Between a jack's turning screw and its still cap there has to be a bearing piece. It passes 445 kN while standing and turns under load as the jack is tightened by hand, a few turns at a time.

Measure downwards from the cap's flat steel underside. The piece lies against that face, inside a ring of 44 mm bore. The screw comes up from below, 41.8 mm in diameter, ending in a dome of 30 mm radius. The dome's tip is 8 mm below the cap and its edge 16.5 mm below. The cap, and this piece with it, rocks up to 3 degrees about the dome's centre.

Friction must stay low and near the axis, so that the cap does not turn on the trailer. Grease is put in at assembly and at service. Quantity: 2,000 a year.

On a flat face, a 30 mm dome under 445 kN would reach a contact pressure of around 10,800 MPa, which no steel bears. A hollow seat of 31 mm radius spreads the contact to about 14 mm radius and brings the peak near 1,100 MPa, while light loads still bear close to the axis.

I use 100Cr6 bearing steel, turned and hardened, with seat and back ground afterwards. The disc is 43.6 mm across, a loose fit in the 44 mm ring, and 14 mm thick with the seat 6 mm deep. Its rim stays clear of the dome's edge at 3 degrees.

A pocket, 6 mm across and 1 mm deeper than the seat, holds grease in the middle. It is blind: the hard back is in tension when the cap bends, and a hole through it would raise that stress.

The model, in FreeCAD:

```python
"""Thrust disc. The seat opens toward -z; the pocket in its middle holds grease.

z = 0 is the open face; the back, at z = 14, lies against the cap's underside.
"""

import FreeCAD as App
import Part
from FreeCAD import Vector

SEAT_R = 31
SEAT_DEPTH = 6
THRUST_D, THRUST_T, THRUST_EDGE = 43.6, 14, 0.5
GREASE_POCKET_D, GREASE_POCKET_L = 6, 1  # blind, as the hard disc's back is in tension

seat = Part.makeSphere(SEAT_R, Vector(0, 0, SEAT_DEPTH - SEAT_R))
grease_pocket = Part.makeCylinder(GREASE_POCKET_D / 2, SEAT_DEPTH + GREASE_POCKET_L)

disc = Part.makeCylinder(THRUST_D / 2, THRUST_T)
rims = [e for e in disc.Edges if isinstance(e.Curve, Part.Circle)]
disc = disc.makeChamfer(THRUST_EDGE, rims)
disc = disc.cut(seat).cut(grease_pocket)

result = disc
Part.show(result)
```
